- The jaw on the right side of a toy beetle's head. Seen from the side, it should narrow toward the mouth.
- Datum: centre of a two-stud by one-stud space, x forward, y up the head, z outward.
- It is held by one stud, 4.87 across and 1.7 high, at x = −4, y = 0, on a plate that fills z = 0 to 3.2 behind x = −0.1.
- The cheek above begins at y = 4.1. Its outer face is an arc, level at x = −7.9, z = 6.5 and falling to z = 2.2 at x = 7.9. The two faces must run on as one.
- As a brick, it should also sit over a stud 1.7 high at x = 4, y = 0, z = 0.
- Pressed on by thumb. 50,000 a year.

The outer face copies the neighbour's arc, which works out at a radius of 31.2, so the two cheeks read as one surface. The piece is moulded in ABS on a stepped parting, with a straight pull.

Its rear half lies over the plate and its front half drops in front of it. The step between them sits 0.2 from the plate's edge and keeps the cheek from turning on its single stud. That stud enters a 4.8 seat under a 0.95 skin.

The jaw line comes from a 45° cut across the lower front corner, from x = 0.2 to x = 6.7. A 1.3 land is left at the front, so the cut doesn't end in a sharp corner. A notch 1.8 high takes the front stud, with 0.1 to spare above it; its two walls stand 2.4 from the stud's centre and press on it by 0.035 each, as a seat's do. It opens through the slanted face, so a pad on the mould's core forms it, and about 1 mm of skin remains over its thin end.

With the notch alone, the plastic over its rear end would be 3.2 thick, beside a 0.95 skin. It would be likely to sink there and spoil the face that should run on from the cheek above. So the front half is hollowed from the notch up to 0.95 under the arc, inside 1.5 walls. The hollow is a triangle, 2.8 along its two square sides; the pad carries a small raised core for it, still on the straight pull. The thickest spot left is about 2.7, over the plate between the seat and the step, and the corner where the notch's rear wall meets the slanted one is about 2.4 across. A faint sink may still show at either; over the plate the cheek above is as thick at the same x, so there it would run on across both.

The model, in CadQuery:

```python
"""Right lower cheek."""

from math import radians, tan
import cadquery as cq

PITCH = 8
PLAY = 0.1  # a face stands this far inside its grid line
PLATE = 3.2
HALF = PITCH / 2 - PLAY
WALL = 1.5
SOCKET = 4.8
SOCKET_DEPTH = 2
STUD_H = 1.7
CORNER = 0.4  # inside a stud seat
EDGE = 0.15
DRAFT = 0.6  # on walls taller than a plate
LEAN = tan(radians(DRAFT))
SLOPE_ROOF = 0.95
CHEEK_H = 6.5  # 0.1 over two plates, for the skin above the stud
CHEEK_LIP = 2.2
JOWL_FRONT = 6.7
JOWL_LAND = 1.3


def span(studs):
    return studs * PITCH - 2 * PLAY


def soften(part, radius=EDGE):
    """Rounds every edge but those of the rim, where the mould parts."""
    return part.edges("not <Z").fillet(radius)


def stud_seat(inset=0):
    """The square mouth of a seat for one stud."""
    size = SOCKET - 2 * inset
    return cq.Sketch().rect(size, size).vertices().fillet(CORNER - inset)


def narrowing(x, y, z, height):
    """A prism on the seat, straight where studs are gripped and with draft above."""
    rise = height - SOCKET_DEPTH
    rim = stud_seat(rise * LEAN).moved(cq.Location((0, 0, rise)))
    upper = (
        cq.Workplane("XY", origin=(x, y, z + SOCKET_DEPTH))
        .placeSketch(stud_seat(), rim)
        .loft(ruled=True)
    )
    return (
        cq.Workplane("XY", origin=(x, y, z))
        .placeSketch(stud_seat())
        .extrude(SOCKET_DEPTH)
        .union(upper)
    )


CHEEK_RADIUS = (span(2) ** 2 + (CHEEK_H - CHEEK_LIP) ** 2) / (2 * (CHEEK_H - CHEEK_LIP))


def under_curve(wall):
    """All that lies under the cheeks' curve, less a wall."""
    return (
        cq.Workplane("XZ")
        .moveTo(-span(2) / 2, CHEEK_H - CHEEK_RADIUS)
        .circle(CHEEK_RADIUS - wall)
        .extrude(PITCH, both=True)
    )


def cheek_step():
    """The room for the wedge plate, under a cheek's high half."""
    return (
        cq.Workplane("XY")
        .moveTo(PLAY - 2 * PITCH, 0)
        .rect(4 * PITCH, 6 * PITCH)
        .extrude(PLATE, taper=DRAFT)
    )


def cheek_notch():
    """The stud notch, which opens through a lower cheek's slanted face."""
    return cq.Workplane("XY", origin=(PLAY + WALL, SOCKET / 2 - PITCH, 0)).box(
        PITCH, PITCH, STUD_H + PLAY, centered=False
    )


def cheek_hollow():
    """The room over the stud notch, which keeps the curve above it from sinking."""
    rear, side = PLAY + WALL, SOCKET / 2
    front = JOWL_FRONT - HALF + JOWL_LAND + side - WALL * 2**0.5  # leaves a wall along the slanted face
    return (
        cq.Workplane("XY", origin=(0, 0, STUD_H + PLAY))
        .polyline([(rear, side), (rear, side + rear - front), (front, side)])
        .close()
        .extrude(CHEEK_H, taper=DRAFT)
        .intersect(under_curve(SLOPE_ROOF))
    )


def curved_slope(outline, seats):
    """A 2 x 1 curved slope, whose high half stands one plate higher than its low half."""
    slope = (
        cq.Workplane("XY")
        .polyline(outline)
        .close()
        .extrude(CHEEK_H + 1, taper=DRAFT)
        .intersect(under_curve(0))
    )
    slope = soften(slope).cut(cheek_step())
    for x, floor in seats:
        slope = slope.cut(narrowing(x, 0, floor, CHEEK_H).intersect(under_curve(SLOPE_ROOF)))
    return slope


long, cut = span(2) / 2, span(1) - JOWL_LAND
outline = [
    (-long, -HALF),
    (JOWL_FRONT - cut, -HALF),
    (JOWL_FRONT, HALF - JOWL_LAND),
    (JOWL_FRONT, HALF),
    (-long, HALF),
]
cheek = (
    curved_slope(outline, [(-PITCH / 2, PLATE)])
    .cut(cheek_notch())
    .cut(cheek_hollow())
)

result = cheek
```
